We need the shaft for a grinder motor's armature, 100,000 a year. It turns at up to 30,000 rpm and passes 1.5 N m from the core to the pinion at stall.

Distances run from its front end:

- Pinion: bored for 6 mm k5, needs 7 mm of full diameter, ends at 7.8 mm.
- Fan bush: bore 6.5 mm, from 7.8 to 17 mm, and needs a stop at 17. Press 0.01 to 0.05 mm.
- Laminated core: bore 9.25 mm, from 27 to 59 mm.
- Commutator: phenolic, bore 8 mm, from 71 to 94.9 mm. Press 0.01 to 0.05 mm.
- Nylon washer: bore 7.95 mm, from 94.9 to 96.6 mm.
- Ball bearing: 6 × 19 × 6 mm, from 97 to 103 mm, inner ring 10.2 mm across. It needs a stop that touches only that ring.

The pinion, bush and core go on from the front, the rest from the rear. All seats must run true to one another.

Parts arrive from both ends, so the diameters step down both ways from the core: 9.3 mm there, 6.512 and 6.004 in front, 8.03 and 6.004 behind. The bush thus passes clear over the pinion's journal, and the commutator over the bearing's.

The smallest section that carries the torque is the 6 mm journal: 16 × 1,500 / (π × 6³) = 35 MPa. C45 takes this easily; it is hardened for the sake of the seats.

The shaft is turned from bright bar and its core seat knurled, to bite into the laminations. After hardening, all five seats are plunge-ground at once, which keeps them on one axis. Run-outs 1 mm wide and about 0.2 mm deep let the wheel clear the two steps where bush and bearing must sit flat. The commutator stops 0.5 mm short of its step, so none is needed there. The 8.03 mm shoulder stays within the inner ring. Chamfers of 0.6 mm in front and 0.3 mm at the core's seat and rear end lead the parts on.

The part in FreeCAD (millimetres):

```python
"""Shaft. Hardened, and ground all over in one holding; only the core's seat is knurled.

Heights run rearward from z = 0, which lies 8 mm behind the front end.
"""

import FreeCAD as App
import Part
from FreeCAD import Vector

JOURNAL_D, K5 = 6, 0.004  # the middle of 6 k5: a 626 bearing behind; in front the tool's pinion, whose hub carries the tool's bearing
TIP_Z, TIP_CHAMFER, LEAD_IN = -8, 0.6, 0.3
BUSH_SEAT_D, BUSH_PRESS, BUSH_SEAT_Z = 6.5, 0.012, 0.6  # the bush passes clear over the journal
CORE_SEAT_D, COMM_SEAT_D, COMM_PRESS, COMM_SEAT_Z = 9.3, 8, 0.03, 62.5  # 8 is also the 626's shoulder
RELIEF_W, RELIEF_DEPTH = 1, 0.2  # run-outs for the grinding wheel
FAN_H = 9
BEARING_Z = 89
BEARING_W = 6
SHAFT_END = BEARING_Z + BEARING_W

journal_r = (JOURNAL_D + K5) / 2
bush_r = (BUSH_SEAT_D + BUSH_PRESS) / 2
core_r = CORE_SEAT_D / 2
comm_r = (COMM_SEAT_D + COMM_PRESS) / 2
bush_relief_r = BUSH_SEAT_D / 2 - RELIEF_DEPTH
bearing_relief_r = JOURNAL_D / 2 - RELIEF_DEPTH

# half section: radius, height
profile = [
    (0, TIP_Z),
    (journal_r - TIP_CHAMFER, TIP_Z),
    (journal_r, TIP_Z + TIP_CHAMFER),
    (journal_r, 0),
    (bush_r, BUSH_SEAT_Z),
    (bush_r, FAN_H - RELIEF_W),
    (bush_relief_r, FAN_H - RELIEF_W),
    (bush_relief_r, FAN_H),
    (core_r - LEAD_IN, FAN_H),
    (core_r, FAN_H + LEAD_IN),
    (core_r, COMM_SEAT_Z),
    (comm_r, COMM_SEAT_Z),
    (comm_r, BEARING_Z),
    (bearing_relief_r, BEARING_Z),
    (bearing_relief_r, BEARING_Z + RELIEF_W),
    (journal_r, BEARING_Z + RELIEF_W),
    (journal_r, SHAFT_END - LEAD_IN),
    (journal_r - LEAD_IN, SHAFT_END),
    (0, SHAFT_END),
]

outline = Part.makePolygon([Vector(r, 0, z) for r, z in profile + profile[:1]])
result = Part.Face(outline).revolve(Vector(0, 0, 0), Vector(0, 0, 1), 360)
Part.show(result)
```
